On top of a servo motor, a 6.5 mm power lead at 200 V comes in level, 6 mm above the frame, and its cores turn down into the motor; this part covers that place, holds the lead against a pull and keeps splashes out. From the midpoint between its two M2.5 screws, which stand 9.6 mm to each side and are 8 mm long, the lead leaves toward +y; the cores go down at (4, -8.8) and an earth screw 4 mm high stands at (-7.2, -7.7). A crimped ferrule 8.7 mm across and 2.5 long sits on the lead from y = 1.5 to 4, a rubber grommet 15 mm wide, 10.8 high and 5.3 long lies ahead of it with a 9.6 mm neck, and a 1 mm rubber sheet underneath must be squeezed to 0.8; 1,000 a year.

Live cores lie inside, so the cap is moulded in flame-retardant glass-filled PBT, 25 x 25.5 x 12.4 mm, with 1.7 mm walls.

- A cross wall 1.4 mm thick starts at y = 4. Its arch is 6.7 mm wide: the lead passes, the 8.7 mm ferrule doesn't, and a pull ends there and not at the cores.
- The grommet lies between cross wall and front wall. The room under the roof is 9.9 mm high above the squeezed sheet, so the 10.8 mm grommet is pressed onto the lead. A 9 mm arch in front grips its neck.
- The screws stand in pockets open to the sides, on floors 5.4 mm up. The 8 mm screws so reach 2.6 mm into the frame.
- The underside is recessed by 0.8 mm within a rim 0.8 wide, which sets the sheet's squeeze.
- All arches are open below, so one core forms them together with the room, and the mould needs no slide.

The model, in CadQuery:

```python
"""Power cap."""

import math
import cadquery as cq

SLIP = 0.03
CLEARANCE = {2.5: 2.9, 3: 3.4, 4: 4.5}
DRAFT, MOULD_R = 1, 0.5  # MOULD_R: in a moulding's inside corners
GASKET_GAP = 0.8
RIM_W = 0.8
COVER_DRAFT = 0.5
CAP_W, CAP_L, CAP_H, CAP_WALL = 25, 25.5, 12.4, 1.7
CAP_SKIRT, CAP_TOP_W, CAP_BACK_H, CAP_BACK_CUT, CAP_R = 3.7, 21, 6.1, 6.2, 1.3
CAP_SCREW_X = 9.6
CAP_SCREW_D = 2.5
POCKET_W, POCKET_FLOOR, POCKET_WALL = 6.4, 5.4, 1.3
POWER_LEAD_D, POWER_LEAD_Z = 6.5, 6
GROMMET_NECK_W = 9
ANCHOR_Y, ANCHOR_T, ANCHOR_NOTCH = 4, 1.4, POWER_LEAD_D + 0.2  # the wall across the cap on which the ferrule bears


def slope(degrees):
    return math.tan(math.radians(degrees))


CAP_SCREWS = ((-CAP_SCREW_X, 0), (CAP_SCREW_X, 0))


def cap_body(inset=0):
    """The cap as a solid, or what lies inset within it. The lead leaves toward +y."""
    lean = lambda z: z * slope(DRAFT) + inset
    top, half, end = CAP_H - inset, CAP_W / 2, CAP_L / 2
    crown = CAP_TOP_W / 2 - inset * math.tan(math.atan2(CAP_H - CAP_SKIRT, half - CAP_TOP_W / 2) / 2)
    across = [(half - lean(0), 0), (half - lean(CAP_SKIRT), CAP_SKIRT), (crown, top)]
    knee = inset * slope(22.5)
    along = [(end - lean(0), 0), (end - lean(top), top), (CAP_BACK_CUT + knee - end, top), (lean(CAP_BACK_H) - end, CAP_BACK_H - knee), (lean(0) - end, 0)]
    body = (
        cq.Workplane("XZ")
        .polyline(across + [(-x, z) for x, z in across[::-1]])
        .close()
        .extrude(CAP_L, both=True)
        .intersect(cq.Workplane("YZ").polyline(along).close().extrude(CAP_W, both=True))
    )
    if not inset:
        body = (
            body.edges()
            .filter(lambda e: e.BoundingBox().zlen > 0.1 or e.Center().z > CAP_SKIRT + 0.1)
            .fillet(CAP_R)
        )
    return body


def cap_pockets(width, floor):
    """Two U-shaped pockets round the cap's screws, open to the sides, width wide at the top and drafted down to the floor."""
    depth = CAP_H - floor
    foot = width - 2 * depth * slope(DRAFT)
    pocket = (
        cq.Workplane("XY", origin=(CAP_SCREW_X + POCKET_W, 0, floor))
        .slot2D(2 * POCKET_W + foot, foot)
        .workplane(offset=depth)
        .slot2D(2 * POCKET_W + width, width)
        .loft(ruled=True)
    )
    return pocket.union(pocket.rotate((0, 0, 0), (0, 0, 1), 180))


def lead_arch(width, y, depth):
    """An arch over the power lead, with drafted sides, from y inward."""
    r = width / 2
    foot = r + POWER_LEAD_Z * slope(2 * DRAFT)
    return (
        cq.Workplane("XZ", origin=(0, y, 0))
        .moveTo(-r, POWER_LEAD_Z)
        .lineTo(-foot, 0)
        .lineTo(foot, 0)
        .lineTo(r, POWER_LEAD_Z)
        .threePointArc((0, POWER_LEAD_Z + r), (-r, POWER_LEAD_Z))
        .close()
        .extrude(depth)
    )


bosses = cap_pockets(POCKET_W + 2 * POCKET_WALL + 2 * CAP_H * slope(DRAFT), 0)
lean = CAP_H * slope(COVER_DRAFT)
anchor = (
    cq.Workplane("YZ")
    .polyline([(ANCHOR_Y + lean, 0), (ANCHOR_Y + ANCHOR_T - lean, 0), (ANCHOR_Y + ANCHOR_T, CAP_H), (ANCHOR_Y, CAP_H)])
    .close()
    .extrude(CAP_W, both=True)
)
room = (
    cap_body(CAP_WALL)
    .cut(bosses)
    .edges()
    .filter(lambda e: e.Center().z > SLIP)
    .fillet(MOULD_R)
    .cut(anchor)
)

gasket = (
    cq.Workplane("XY")
    .rect(CAP_W - 2 * RIM_W, CAP_L - 2 * RIM_W)
    .extrude(GASKET_GAP)
    .edges("|Z")
    .fillet(CAP_R - RIM_W)
)
screw_hole = cq.Solid.makeCone(CLEARANCE[CAP_SCREW_D] / 2 + 0.05, CLEARANCE[CAP_SCREW_D] / 2, POCKET_FLOOR)
screw_holes = cq.Workplane("XY").pushPoints(CAP_SCREWS).eachpoint(lambda loc: screw_hole.moved(loc))

cap = cap_body().cut(room).cut(gasket).cut(cap_pockets(POCKET_W, POCKET_FLOOR))
# the pockets' rims, which run on smoothly from the top down the sides
cap = (
    cap.faces(">Z")
    .edges()
    .filter(lambda e: abs(e.Center().y) < POCKET_W / 2 and abs(e.Center().x) > SLIP)
    .fillet(MOULD_R)
)
cap = (
    cap.cut(screw_holes)
    .cut(lead_arch(GROMMET_NECK_W, CAP_L / 2, 2 * CAP_WALL))
    .cut(lead_arch(ANCHOR_NOTCH, ANCHOR_Y + ANCHOR_T, ANCHOR_T))
)

result = cap
```
